When a pipette's plunger has delivered its volume, the thumb must feel a stop; pressing harder must then give exactly 2.5 mm more. This part is that yielding stop.

Heights are from the underside of a fixed ledge, which has a 12.3 mm opening. The part rests against it from below, in a 14.3 mm bore.
- Fixed deck at -11, with a 6.2 mm hole.
- Spring standing on the deck: 13 mm outside, 11.2 inside, 17 long when free, 1.3 N/mm. It must hold the part up with at least 9 N.
- Plunger foot: 11.6 mm across with a 5.3 mm hexagonal hole; it comes through the ledge and lands at height 0.
- A 5 mm hexagon spindle slides through the middle.

Worst push 30 N. Both stop heights must survive steam at 121 °C. 50,000 a year.

Both stops act through this part, so it is moulded in PEI, which holds its size under spring load and heat.

It is a flanged tube. The 14 mm flange overlaps the ledge by 0.85 mm and takes the plunger's foot on the same flat face, so the first stop lies at the ledge itself. The overall length is 11 - 2.5 = 8.5 mm, which sets the second stop when the tube's end meets the deck.

The flange is 1.5 mm thick and leaves the spring 9.5 mm: (17 - 9.5) x 1.3 = 9.7 N of preload. The tube is 10.6 mm outside, to centre the spring, and at its end about 44 mm² bears on the deck, so 30 N gives 0.7 MPa.

The flange's 6.2 mm bore clears the spindle's 5.8 mm corners. Below it the bore opens to 7 mm, which thins the wall. A small flat on the flange's edge keeps the gate mark out of the 14.3 mm bore.

The part in CadQuery (millimetres):

```python
"""First-stop sleeve."""

import cadquery as cq

GATE_FLAT = 0.6
PITCH = 0.8
STROKE = 20 * PITCH
BLOW_OUT = 2.5
DECK_Z = 83.5
KNOB_Z = 110.5
FIRST_Z = KNOB_Z - STROKE
FLANGE_R = 7
FLANGE_T = 1.5

foot = DECK_Z + BLOW_OUT - FIRST_Z
sleeve = (
    cq.Workplane("XZ")
    .polyline(
        [
            (3.1, 0),
            (FLANGE_R, 0),
            (FLANGE_R, -FLANGE_T),
            (5.3, -FLANGE_T),
            (5.2, foot),
            (3.6, foot),
            (3.5, -FLANGE_T),
            (3.1, -FLANGE_T),
        ]
    )
    .close()
    .revolve(360, (0, 0), (0, 1))
)
gate = (
    cq.Workplane("YZ")
    .workplane(offset=FLANGE_R - GATE_FLAT)
    .rect(4 * FLANGE_R, 4 * FLANGE_R)
    .extrude(FLANGE_R)
)

result = sleeve.cut(gate)
```
